- Carries the motor and gears that walk one side of a toy robot; one design serves both sides.
- Datum: middle crank's axis; x along the body, y up, z outward from the middle of the body.
- Motor: 25 long, 20 high, 15 across z. Front face x 15.5, axis y 21, z 27.5; end bosses 6 and 10 mm. Enters from +z, with its worm on: 5.9 mm wide, x 18 to 37.8.
- Cranks at x -32 and 0: 12.6 mm stubs, z 25.8 to 31. Crank at x 32: 38.3 mm wheel, z 25.5 to 29.5, and a 4 mm stub to z 23.4.
- Idler axles, 4 mm: at x -16 to z 29.1, at x 16 to z 30.2.
- Gears: z 31 (29.5 at x 32) to 35; 21.8 mm wide on the cranks, 13.8 mm on the idler axles.
- Outer plate: face z 35.3, 1.6 mm thick; carries the outer end of each crank. Ears end at z 31.8 at (-19, 12.5), (-14, -12.5), (10.5, -12.5), (51.6, 13.1), for 4.8 mm snap pegs with 0.8 mm collars and 5.1 mm grip.
- Body: rests at y -13.3, from z 31.6 outward; 2.6 mm screws along y at (x, z) (-37.5, 22.5) and (59.5, 27), boss tops y -11.
- Load: 132 N across a crank at z 30.
- 120,000 yearly.

Bearings, motor cradle and lugs in one piece suggest a moulding. ABS is stiff, and springs enough for a snap.

The 1.6 mm back wall spans z 29.1 to 30.7, so at x -32 and 0 the 132 N at z 30 goes straight into it: 132 / (12.6 x 1.6) = 6.5 MPa. Running holes have 0.2 mm of play. At x 32 the wall drops into a dish of 19.7 mm radius, which clears the wheel by nearly 0.6 mm and carries the 4 mm stub in its floor. There the load is shared: the floor, also 1.6 mm thick, holds the crank at z 24.4 and the outer plate at z 36.1, so the stub takes 132 x 6.1 / 11.7 = 69 N. That is 69 / (4 x 1.6) = 10.8 MPa, the highest of the three, and still well under the 40 MPa or so at which ABS yields.

The motor drops into a cradle behind a sprung flap, 9 mm wide, 1.4 thick and about 11 long. The flap yields 0.5 mm as the can passes, a strain of 1.5 x 1.4 x 0.5 / 11² = 0.9%.

The slots for the motor's bosses open outward and the screw slots open inward. All can then be formed along z, without slides. The ears are 5.1 mm long, to suit the pegs' grip.

CAD program (CadQuery, mm):

```python
"""Leg housing."""

import math
import cadquery as cq

PLAY = 0.2                      # on the diameter of moulded running fits
CLEAR = 2.9
SNAP_D = 4.8
SNAP_GRIP = 5.1
EAR = 8.4
HIP_PITCH = 32
WHEEL_TEETH = 62
WORM_MODULE = 0.6
WORM_D = 4.8
WHEEL_R = WHEEL_TEETH * WORM_MODULE / 2
CRANK_STUB = 12.6
IDLER_X, AXLE, DISH_R = (HIP_PITCH / 2, -HIP_PITCH / 2), 4, WHEEL_R + 1.1
WHEEL_Z = (25.5, 29.5)
BACK_Z = (29.1, 30.7)
PLATE_Z = (35.3, 36.9)
POCKET_Z = (23.6, 25.2)
UNIT_HALF, UNIT_EARS, EAR_Z = 13.3, [(-19, 12.5), (-14, -12.5), (10.5, -12.5), (51.6, 13.1)], 31
UNIT_LUGS = [(-37.5, 22.5), (59.5, 27)]
LUG_Y = (-11, -9.2)
MOTOR_D = 20
MOTOR_FLAT = 15
MOTOR_LONG = 25
WORM_REACH = 16.5
LEG_MOTOR = (HIP_PITCH - WORM_REACH, WHEEL_R + WORM_D / 2, sum(WHEEL_Z) / 2)


def inset(outline, d):
    """The counterclockwise outline with every side moved inward by d."""
    points = [cq.Vector(*p) for p in outline]
    normals = [cq.Vector(0, 0, 1).cross(b - a).normalized() for a, b in zip(points, points[1:] + points[:1])]
    moved = [p + (normals[i - 1] + normals[i]) * (d / (1 + normals[i - 1].dot(normals[i]))) for i, p in enumerate(points)]
    return [(p.x, p.y) for p in moved]


def rounded(plane, outline, r=0.0):
    """A closed wire through the outline on a workplane; r is the radius of all corners, or of each."""
    points, runs = [cq.Vector(*p) for p in outline], []
    for i, p in enumerate(points):
        radius = r[i] if isinstance(r, (tuple, list)) else r
        if not radius:
            runs.append((p,))
            continue
        a, b = points[i - 1] - p, points[(i + 1) % len(points)] - p
        half = a.getAngle(b) / 2
        leg = min(radius / math.tan(half), 0.45 * a.Length, 0.45 * b.Length)
        a, b = a.normalized(), b.normalized()
        middle = (a + b).normalized() * (leg * (1 - math.sin(half)) / math.cos(half))
        runs.append((p + a * leg, p + middle, p + b * leg))
    wire = plane.moveTo(runs[0][-1].x, runs[0][-1].y)
    for run in runs[1:] + runs[:1]:
        wire = wire.lineTo(run[0].x, run[0].y)
        if len(run) > 1:
            wire = wire.threePointArc(run[1], run[2])
    return wire.close()


def loft(sections, r=0.0):
    """A ruled loft through sections (outline, z)."""
    wires = [rounded(cq.Workplane("XY", origin=(0, 0, z)), outline, r).val() for outline, z in sections]
    return cq.Workplane(obj=cq.Solid.makeLoft(wires, True))


def prism(outline, z0, z1, r=0.0, draft=1.0):
    """A drafted extrusion: the outline lies at its root z0 and shrinks toward z1."""
    return loft([(outline, z0), (inset(outline, abs(z1 - z0) * math.tan(math.radians(draft))), z1)], r)


def slab(outline, z0, mid, z1, draft=1.0):
    """An extrusion that is drafted both ways from its parting at mid."""
    return loft([(inset(outline, abs(z - mid) * math.tan(math.radians(draft))), z) for z in (z0, mid, z1)])


def oblong(x0, x1, y0, y1):
    return [(x0, y0), (x1, y0), (x1, y1), (x0, y1)]


def block(x0, x1, y0, y1, z0, z1, draft=1.0):
    return prism(oblong(x0, x1, y0, y1), z0, z1, draft=draft)


def brick(x0, x1, y0, y1, z0, z1):
    return cq.Workplane("XY", origin=(x0, y0, z0)).box(x1 - x0, y1 - y0, z1 - z0, centered=False)


def rib(x0, x1, y0, y1, z0, z1, draft=0.6):
    """A drafted wall that has these sizes at its free end z1."""
    return prism(oblong(x0, x1, y0, y1), z1, z0, draft=-draft)


def post(x, y, z0, z1, d, draft=1.0):
    """A boss, or a core pin, of diameter d at its free end z1."""
    at, long = cq.Plane((x, y, z0), xDir=(0.6, 0.8, 0), normal=(0, 0, z1 - z0)), abs(z1 - z0)
    cone = cq.Solid.makeCone(d / 2 + long * math.tan(math.radians(draft)), d / 2, long)
    return cq.Workplane(obj=cone.moved(at.location))


def pins(points, z0, z1, d):
    """Cylinders of diameter d at the points."""
    return cq.Workplane("XY", origin=(0, 0, z0)).pushPoints(points).circle(d / 2).extrude(z1 - z0)


def unit_outline(front):
    return oblong(-HIP_PITCH - UNIT_HALF, front, -UNIT_HALF, UNIT_HALF)


def cradle():
    """The room of the leg motor's can: x from, x to, y from, y to, z of its floor."""
    x, y, z = LEG_MOTOR
    return x - MOTOR_LONG - 0.1, x + 0.1, y - MOTOR_D / 2 - 0.1, y + MOTOR_D / 2 + 0.1, z - MOTOR_FLAT / 2 - 0.05


def u_slot(x, z, wide, top):
    """The outline of a slot with a round end about (x, z), which widens toward its mouth."""
    way = math.copysign(1, top - z)
    return [(x - wide / 2, z - way * wide / 2), (x + wide / 2, z - way * wide / 2), (x + wide / 2 + 0.02 * abs(top - z), top), (x - wide / 2 - 0.02 * abs(top - z), top)]


x0, x1, y0, y1, floor = cradle()
mx, my, mz = LEG_MOTOR
split, flap = BACK_Z[0] + 0.5, (mx - 17, mx - 8)

# Back wall and rim
housing = rounded(cq.Workplane("XY", origin=(0, 0, BACK_Z[0])), unit_outline(18), (9, 0, 0, 9)).extrude(BACK_Z[1] - BACK_Z[0])
rim = (
    prism(unit_outline(7), BACK_Z[1], PLATE_Z[0] - 0.05, (9, 0, 0, 9))
    .cut(prism(inset(unit_outline(12), 1.4), PLATE_Z[0], BACK_Z[1], (7.6, 0, 0, 7.6)))
    .cut(block(-24, 20, 0, 20, 40, 30))
)
for x, y in UNIT_EARS:
    rim = rim.cut(post(x, y, 40, 30, EAR + 0.6))
housing = housing.union(rim)

# Ears for the split pegs; dish for the worm wheel, with a web to the front ear
for x, y in UNIT_EARS:
    housing = housing.union(post(x, y, EAR_Z, EAR_Z - SNAP_GRIP, EAR))
housing = (
    housing
    .union(post(HIP_PITCH, 0, BACK_Z[1], POCKET_Z[0], 2 * DISH_R + 3))
    .union(prism([(46, 5), (54, 3), (55.5, 12), (47, 12.5)], BACK_Z[1], EAR_Z - SNAP_GRIP + 0.3))
    .cut(post(*UNIT_EARS[-1], 20, EAR_Z - SNAP_GRIP, SNAP_D + 1.2))      # room for that peg's barbs
    .cut(brick(x0, 13, y0, 30, 20, 40))
    .cut(slab(oblong(13, HIP_PITCH + 14, y0, 30), 20, 24.4, 40, draft=-1))
)

# Motor cradle with its sprung flap
housing = (
    housing
    .union(slab(oblong(x0 - 1.8, x1 + 1.8, y0 - 1.7, my + 7.5), floor - 1.5, split, BACK_Z[1] + 2.3))
    .union(brick(x0 - 1.6, x1 + 1.6, my + 7, y1 + 1.5, floor - 1.5, floor))
    .cut(rib(x0, x1, y0, y1 + 3, 40, floor))
    .cut(block(x0 - 3, x1 + 3, 0, y0 + 1, 40, BACK_Z[1]))
    .cut(post(HIP_PITCH, 0, 40, POCKET_Z[1], 2 * DISH_R))
)
for x, d in ((x0, 10.2), (x1, 6.2)):
    housing = housing.cut(rounded(cq.Workplane("YZ", origin=(x - 3, 0, 0)), u_slot(my, mz, d, 40), (d / 2, d / 2, 0, 0)).extrude(6))
hook = [(y1 + 0.05, floor - 0.5), (y1 + 1.45, floor - 0.5), (y1 + 1.3, mz + 4), (y1 + 0.8, mz + 5.4), (y1 + 0.2, mz + 5.4), (y1 - 0.6, mz + 3.9), (y1 - 0.6, mz + 3.35), (y1 + 0.17, mz + 1.5)]
housing = housing.union(
    cq.Workplane("YZ", origin=(flap[0] - 1, 0, 0)).polyline(hook).close().extrude(flap[1] - flap[0] + 2)
    .intersect(block(*flap, 20, 40, floor - 0.5, 40))
).cut(brick(flap[0] - 0.4, flap[1] + 0.4, y1 - 2.4, y1 + 0.05, 10, floor + 1))

# Lugs for the two screws
(ax, az), (bx, bz) = UNIT_LUGS
housing = (
    housing
    .union(block(ax - 4, ax + 4, *LUG_Y, split, az - 3.3, 0.6))
    .union(block(HIP_PITCH + 17.7, bx + 4, *LUG_Y, BACK_Z[1], bz - 3.3, 0.6))
)
for x, z in UNIT_LUGS:
    slot = rounded(cq.Workplane("XZ", origin=(0, LUG_Y[1] + 1, 0)), u_slot(x, z, CLEAR, 15), (1.4, 1.4, 0, 0))
    housing = housing.cut(slot.extrude(LUG_Y[1] - LUG_Y[0] + 2))
housing = (
    housing
    .cut(pins(UNIT_EARS, 20, 36, SNAP_D + 0.15))
    .cut(pins([(0, 0), (-HIP_PITCH, 0)], 27, 32, CRANK_STUB + PLAY))
    .cut(pins([(IDLER_X[1], 0), (HIP_PITCH, 0)], 20, 32, AXLE + PLAY))
)

result = housing
```
